Toothed wheel for a small tracked robot, used at both the driven and the idling end of each track.

- Track: rubber belt 3.5 mm thick, with its pitch line at mid-thickness. Round 11 mm holes every 24 mm; cleats 3.5 mm high outside.
- The axle stands 51 mm above the floor.
- Side plates 8 mm apart, centred on the wheel.
- Hub: centring diameter 10 mm, 3 long at the driven end and right through the wheel at the idling end; four M3 threads on a 16 mm circle. Screws are countersunk with 5.6 mm heads and go in from the outside.
- Torque 3.6 N m at stall, 90 rpm; landing shock about 310 N.
- Grit and mud, -10 to 50 °C.
- 600 a year.

Twelve pitches of 24 mm give a pitch radius of 45.8 mm and a rim of 44.1. With belt and cleats that puts the axle at 51 mm.

HDPE slides on the side plates without grease. At 6 mm thick the wheel has 1 mm of air each side. All features open to one face, so it is milled from plate in one set-up.

Each tooth is 7.2 mm wide at its foot, before the root fillets. Its 9.4 mm diagonal there enters the 11 mm hole. With its rounded tip it stands 4.1 mm above the rim, through the belt but well below the cleat tops.

The screws' shanks carry the torque, so their holes are a close 3.1 mm. At stall each takes 3,600 / (4 × 8) = 112 N, or about 8 MPa on the plastic. The countersinks stop just short of the 10.1 mm bore.

The model, in build123d:

```python
"""Wheel."""

import math
from build123d import *

PITCH = 24
TEETH = 12
BELT = 3.5
PITCH_R = TEETH * PITCH / (2 * math.pi)
RIM_R = PITCH_R - BELT / 2
WHEEL_T, WHEEL_BORE, HUB_PCD = 6, 10.1, 16
WHEEL_HOLE = 3.1  # close on the screws, whose shanks drive the wheel
TOOTH_W, TOOTH_H, TOOTH_TIP_R, TOOTH_ROOT_R = 7.2, 4.8, 1, 2.2
HEAD_CROSS = 5.6


def wheel_outline():
    with BuildSketch() as outline:
        Circle(RIM_R)
        foot = math.sqrt(RIM_R**2 - (TOOTH_W / 2) ** 2)
        with PolarLocations(0, TEETH):
            Polygon((foot - 1, 0), (foot, -TOOTH_W / 2), (RIM_R + TOOTH_H, 0), (foot, TOOTH_W / 2), align=None)
        corners = lambda radius: [v for v in outline.vertices() if abs(math.hypot(v.X, v.Y) - radius) < 0.01]
        fillet(corners(RIM_R), TOOTH_ROOT_R)
        fillet(corners(RIM_R + TOOTH_H), TOOTH_TIP_R)
    return outline.sketch


def hub_holes():
    return PolarLocations(HUB_PCD / 2, 4, 45)


with BuildPart() as wheel:
    extrude(wheel_outline(), -WHEEL_T)
    Hole(WHEEL_BORE / 2)
    with hub_holes():  # the countersinks stop short of the bore
        CounterSinkHole(WHEEL_HOLE / 2, HEAD_CROSS / 2, counter_sink_angle=90)

result = wheel.part
```
